Where a servo's flat lead of three 1.1 mm wires leaves the housing, it must be sealed against dust and protected from sharp bends and pulls, in engine vibration and a film of exhaust oil. The opening is 4.7 mm wide and 2.4 mm high in a 1.1 mm wall, split between two housing parts that close on it from above and below. Outside, the servo drops through a mounting cutout that leaves 1.2 mm for anything stiff beyond the wall; 50,000 are needed a year.

Oil rules out natural rubber, so this is NBR, moulded with a core blade from each end to form the wires' slot.

The slot is 3.3 × 1.1 mm, the size of the three wires side by side. The neck round it is 5 × 2.7 mm and goes into the 4.7 × 2.4 mm opening. Across the height, 1.6 mm of rubber is pressed to 1.3 mm, about a fifth, and that squeeze seals the opening and grips the wires.

Flanges of 6.6 × 3.8 mm, each 0.9 mm thick, stand on both sides of the wall, so a pull either way can't draw the grommet through. The outer one stays within the 1.2 mm.

A soft sleeve runs out to 9.4 mm and tapers from 5.2 × 3 to 4.7 × 2.5 mm. Its wall thins from 0.95 to 0.7 mm, so the bend spreads along the lead. It is too thick to fold into the 1.2 mm gap, so the servo has to go in tilted, lead end first.

The part in CadQuery (millimetres):

```python
"""Lead grommet. The lead runs along x; the case's outer face is x = 0."""

import cadquery as cq

WALL = 1.1
LIP_PLAY = 0.05
EDGE_R = 0.25
WIRE_D = 1.1
SLEEVE_LENGTH = 9.4
SLEEVE_ROOT = (5.2, 3)
SLEEVE_TIP = (4.7, 2.5)
SLEEVE_NECK, SLEEVE_FLANGE, SLEEVE_FLANGE_THICKNESS = (5, 2.7), (6.6, 3.8), 0.9
SLEEVE_SLOT = (3 * WIRE_D, WIRE_D)


def rounded_rect(size, radius):
    return cq.Sketch().rect(*size).vertices().fillet(radius)


sleeve = (
    cq.Workplane("YZ")
    .placeSketch(
        rounded_rect(SLEEVE_ROOT, 1.1).moved(cq.Location((0, 0, SLEEVE_FLANGE_THICKNESS))),
        rounded_rect(SLEEVE_TIP, 1.1).moved(cq.Location((0, 0, SLEEVE_LENGTH))),
    )
    .loft()
)
for x in (0, -WALL - LIP_PLAY - SLEEVE_FLANGE_THICKNESS):
    flange = (
        cq.Workplane("YZ", origin=(x, 0, 0))
        .placeSketch(rounded_rect(SLEEVE_FLANGE, 0.7))
        .extrude(SLEEVE_FLANGE_THICKNESS)
    )
    sleeve = sleeve.union(flange)
neck = (
    cq.Workplane("YZ")
    .placeSketch(rounded_rect(SLEEVE_NECK, EDGE_R))
    .extrude(-WALL - LIP_PLAY)
)
slot = cq.Workplane("YZ").slot2D(*SLEEVE_SLOT).extrude(SLEEVE_LENGTH, both=True)

result = sleeve.union(neck).cut(slot)
```
